- One of four walls that form a cradle inside a flight case and carry a drone's body; 200 a year.
- Datum: middle of the wall's length, at the floor pad it stands on. The case is 899 mm long inside.
- Two cross walls, 55 mm thick and 320 mm high, cross it at x = ±293.5. They are slotted from the top down to height 152. All tops finish level, and the cradle lifts out whole.
- Two rounded socket necks, about 64 mm wide, cross at x = ±150, slanting 30° from square. Their undersides lie at 311 mm on the outer side and about 300 mm on the inner, and dip there to about 290 mm near x = ±95, where the necks widen toward the body.
- Under each neck a knob 18 mm across hangs down to 292 mm at x = ±154.5.
- A stowed motor with folded blades passes through from x = -120 to 240, up to 247 mm. A lower motor's blade reaches 7 mm in from the inner side, from x = -150 to 10, about 100 mm up.
- A filling funnel stands in the top at x = 0, leaning 27° outward. Its spout tapers from 26 to 18 mm.
- Load: about 40 N from the body, plus bumps.

The load is small but comes with bumps, so the wall is soft polyethylene foam, 898 x 320 x 55 mm. A router cuts it from sheet; its cutter needs rounded inside corners, here 8 mm or more.

The cross walls are slotted from above, so this one is slotted from below, 55 mm wide and up to 168 mm. Both slots run 8 mm past half height, which keeps the rounded corners from holding the walls apart.

The saddles are 145 mm wide, because the necks cross at a slant and widen toward the body. Their floor at 302 mm lets the neck's inner end press in, by about 12 mm at its lowest point. In each saddle a notch 36 mm wide goes down to 287 mm and leaves 5 mm under the knob.

An arch from x = -165 to 248 and 257 mm high clears the motor and blades, with 10 mm above them. Alone, the foam over the arch is too weak for the body: 45 mm deep under the saddles, with both ends held and a modulus of about 0.5 MPa, it sags some 30 mm under 40 N and comes down on the motor and blades. So a 9 x 20 mm strip of birch plywood, 898 mm long, is glued flush into a groove along the whole inner face, from 262 to 282 mm up, where the necks press. Even with all 40 N at the middle of the 413 mm arch and a modulus of 9,000 MPa, the strip bends only 40 x 413³ / (48 x 9,000 x 6,000) = 1.1 mm. The foam under its ends gives some 2 mm more, which leaves about 7 mm for bumps. The strip is a piece of its own, so the model shows only its groove. The front wall has the same arch, and its designer is asked for the same strip in its inner face. The 23 mm funnel hole is drilled at the funnel's lean. It is smaller than the top of the spout, so the foam grips it.

The model, in OpenSCAD:

```openscad
// Back wall.

$fn = 96;

CASE_L = 930;
CASTOR_H = 100;
PLY = 9;
TRIM = 1.5;
LINING = 5;
BOX_L = CASE_L - 2 * TRIM;
FLOOR = CASTOR_H + PLY;
ROOM_L = BOX_L - 2 * (PLY + LINING) - 1;
PAD_T = 36;
PAD_TOP = FLOOR + PAD_T;
FOAM_T = 55;
FOAM_TOP = 465;
FOAM_R = 8;
FOAM_H = FOAM_TOP - PAD_TOP;
BODY_Y = 10;
LONG_WALL_Y = 259.5;
CROSS_WALL_X = 293.5;
ARCH_X = [-165, 248];  // room for the stowed motors
ARCH_TOP = 402;
SADDLE_DEPTH = 18;
SCALLOP_X = [60, 205];
PIN_NOTCH_W = 36;
PIN_NOTCH_DEPTH = 33;
STRIP_MID = 272;  // plywood strip that carries the necks over the arch; its middle is above the pad
STRIP_W = 20;
STRIP_T = 9;
FUNNEL_CONE = 70;
FUNNEL_SPOUT = 26;
FUNNEL_LEAN = 27;
FUNNEL_RIM = [298, 524];
FUNNEL_HOLE = 23;
LOCK_X = 309;
eps = 0.1;

// A router's cut-out between two corners.
module window(x0, x1, y0, y1, radius = FOAM_R) {
    translate([x0 + radius, y0 + radius])
        offset(r = radius)
            square([x1 - x0 - 2 * radius, y1 - y0 - 2 * radius]);
}

// Seen from the front, standing on the pad: halving slots and an arch below, two socket saddles above.
module long_wall() {
    difference() {
        translate([-ROOM_L / 2, 0])
            square([ROOM_L, FOAM_H]);
        window(ARCH_X[0], ARCH_X[1], -20, ARCH_TOP - PAD_TOP, 30);
        for (side = [0, 1])
            mirror([side, 0]) {
                window(CROSS_WALL_X - FOAM_T / 2, CROSS_WALL_X + FOAM_T / 2, -20, FOAM_H / 2 + FOAM_R);
                window(SCALLOP_X[0], SCALLOP_X[1], FOAM_H - SADDLE_DEPTH, FOAM_H + 40, SADDLE_DEPTH - 2);
                window(LOCK_X / 2 - PIN_NOTCH_W / 2, LOCK_X / 2 + PIN_NOTCH_W / 2, FOAM_H - PIN_NOTCH_DEPTH, FOAM_H + 20);
            }
    }
}

// The funnel's frame, its origin in the middle of the rim.
module funnel_seat() {
    rotate([-90, 0, 0])
        translate([0, FUNNEL_RIM[0] - BODY_Y - LONG_WALL_Y, FUNNEL_RIM[1] - PAD_TOP])
            rotate([-FUNNEL_LEAN, 0, 0])
                children();
}

difference() {
    linear_extrude(height = FOAM_T, center = true)
        long_wall();

    // the strip's groove, in the inner face
    translate([0, STRIP_MID, FOAM_T / 2])
        cube([ROOM_L + 2 * eps, STRIP_W, 2 * STRIP_T], center = true);

    funnel_seat()
        translate([0, 0, -(FUNNEL_CONE + FUNNEL_SPOUT + 1)])
            cylinder(d = FUNNEL_HOLE, h = FUNNEL_CONE + FUNNEL_SPOUT + 1);
}
```
